We need the last gear of a toy's wheel drive, 200,000 a year. It turns a knurled steel axle of 2.5 mm, and must carry 15 mN·m running and 75 mN·m stalled, in a closed, greased case.

Measure along the axle from the case's bearing face, at 0. The cover's bearing face is at 8.85 mm, and the gear should keep the axle from wandering between the two. Beyond the cover the axle has a second knurl, for the wheel, so the gear is pressed on from the case's end, hub first.

The driving pinion has 12 teeth, module 0.5, 20° pressure angle and a profile shift of +0.3. Its centre is 11.5 mm away, its teeth reach from the bearing face to 3.55 mm, and the reduction is 34:12. Directly above those teeth, from 3.55 to 6.55 mm, the same shaft carries a larger wheel of 8.85 mm tip radius.

The ratio gives 34 teeth. A profile shift of −0.3 balances the pinion's +0.3 and keeps the centres at 11.5 mm. Stall puts 75/8.5 = 8.8 N on a tooth. On a 3 mm face, with a form factor of about 0.33, that is some 18 MPa, which moulded PA6 carries.

The hub also sets the end play. It is 8.55 mm long and leaves 0.3 mm between the bearing faces. The larger wheel passes 11.5 − 8.85 = 2.65 mm from the axle's centre, so the hub stays at 4.5 mm across, or 4.6 at its root.

The bore is 2.46 mm, a press fit on the knurl. The axle enters at the hub's end, where the knurl would shave a plain edge of 2.46 mm. A lead-in of 0.3 mm opens the bore there to 3.06 mm, and leaves 0.72 mm of the hub's wall. A recess 1.4 mm deep thins the web between hub and rim. Teeth, hub and bore all lie in one mould half, which keeps them concentric.

The model, in build123d:

```python
"""Axle gear. Its toothed end is on z = 0, 0.15 mm above the case's bearing face when the gear is in the middle of its end play."""

import math
from build123d import *

DRAFT = 1.0
RIB_DRAFT = 0.6
MODULE, PRESSURE, BACKLASH = 0.5, 20, 0.09
BIG_TEETH = 34
SHIFT = 0.3
BIG_WIDE = 3
SMALL_WIDE = 3.6
GEAR_WEB, GEAR_SUNK = (3, 6.3), 1.4
GEAR_AT, GEAR_STEP, END_PLAY = -3.7, 3.4, 0.15
AXLE_D = 2.5
COVER_BOSS = 1.6
PRESS = 0.04  # by which the bore is smaller than the axle, before its knurl


def tan(degrees):
    return math.tan(math.radians(degrees))


def polar(r, degrees, about=(0, 0)):
    return about[0] + r * math.cos(math.radians(degrees)), about[1] + r * math.sin(math.radians(degrees))


def disc(d, at=(0, 0)):
    with BuildSketch() as outline:
        with Locations(at):
            Circle(d / 2)
    return outline.face()


def slab(outline, root, tip, edge=0, angle=DRAFT):
    """The outline at z = root, drawn in by the draft up or down to z = tip, where its edge is rounded."""
    way = 1 if tip > root else -1
    body = Solid.extrude(outline.moved(Pos(0, 0, root)), (0, 0, tip - root))
    if angle:
        body = body.draft(body.faces().sort_by(Axis.Z)[1:-1], Plane((0, 0, root), z_dir=(0, 0, way)), angle)
    return body.fillet(edge, body.faces().sort_by(Axis.Z)[-1 if way > 0 else 0].edges()) if edge else body


def rib(outline, tip, root, angle=RIB_DRAFT):
    """The outline at its tip, growing by the draft toward its root."""
    return slab(outline, tip, root, angle=-angle)


def post(at, d, tip, root, angle=RIB_DRAFT):
    return rib(disc(d, at), tip, root, angle)


def turned(points, at=(0, 0), edges=()):
    """A profile of (r, z) revolved about z; edges: (index of a point, its radius)."""
    with BuildPart() as body:
        with BuildSketch(Plane.XZ) as profile:
            Polygon(*points, align=None)
            for k, r in edges:
                fillet(profile.vertices().sort_by_distance(points[k])[0], r)
        revolve(axis=Axis.Z)
    return body.solid().moved(Pos(*at))


def socket(at, mouth, end, d, draft=0, lead=0.3):
    """A hole with a lead-in at its mouth; with draft, it has its size 3 deep."""
    way, r = math.copysign(1, end - mouth), d / 2 + 3 * tan(draft)
    return turned([(0, mouth), (r + lead, mouth), (r, mouth + way * lead), (r - abs(end - mouth) * tan(draft), end), (0, end)], at)


def teeth_outline(teeth, shift):
    """Involute teeth, the first on +x."""
    pitch, alpha = MODULE * teeth / 2, math.radians(PRESSURE)
    base, tip, root = pitch * math.cos(alpha), pitch + MODULE * (1 + shift), pitch - MODULE * (1.25 - shift)
    thick = MODULE * (math.pi / 2 + 2 * shift * math.tan(alpha)) - BACKLASH / 2

    def half(r):
        roll = math.acos(min(base / r, 1))
        return math.degrees(thick / (2 * pitch) + math.tan(alpha) - alpha - math.tan(roll) + roll)

    low = max(base, root + 0.1)
    radii = (low, (low + tip) / 2, tip)
    with BuildSketch() as outline:
        with BuildLine():
            for a in [k * 360 / teeth for k in range(teeth)]:
                for way in (-1, 1):
                    ThreePointArc(*[polar(r, a + way * half(r)) for r in radii])
                Line(polar(tip, a - half(tip)), polar(tip, a + half(tip)))
                b = a + 360 / teeth
                Polyline(polar(low, a + half(low)), polar(root, a + half(low)), polar(root, b - half(low)), polar(low, b - half(low)))
        make_face()
    return outline.face()


def gear_recess(face):
    """Cores a wheel out between hub and rim."""
    hub, rim = GEAR_WEB
    return turned([(hub, face), (rim, face), (rim - 0.2, face - GEAR_SUNK), (hub + 0.2, face - GEAR_SUNK)])


AXLE_GEAR_AT = GEAR_AT - 3 * GEAR_STEP + SMALL_WIDE
AXLE_GEAR_HUB = -AXLE_GEAR_AT - COVER_BOSS - END_PLAY

with BuildPart() as gear:
    extrude(teeth_outline(BIG_TEETH, -SHIFT), BIG_WIDE, dir=(0, 0, 1))
    add(post((0, 0), AXLE_D + 2, AXLE_GEAR_HUB, BIG_WIDE))
    add([gear_recess(BIG_WIDE), socket((0, 0), AXLE_GEAR_HUB, 0, AXLE_D - PRESS)], mode=Mode.SUBTRACT)  # the axle enters at the hub's end

result = gear.part
```
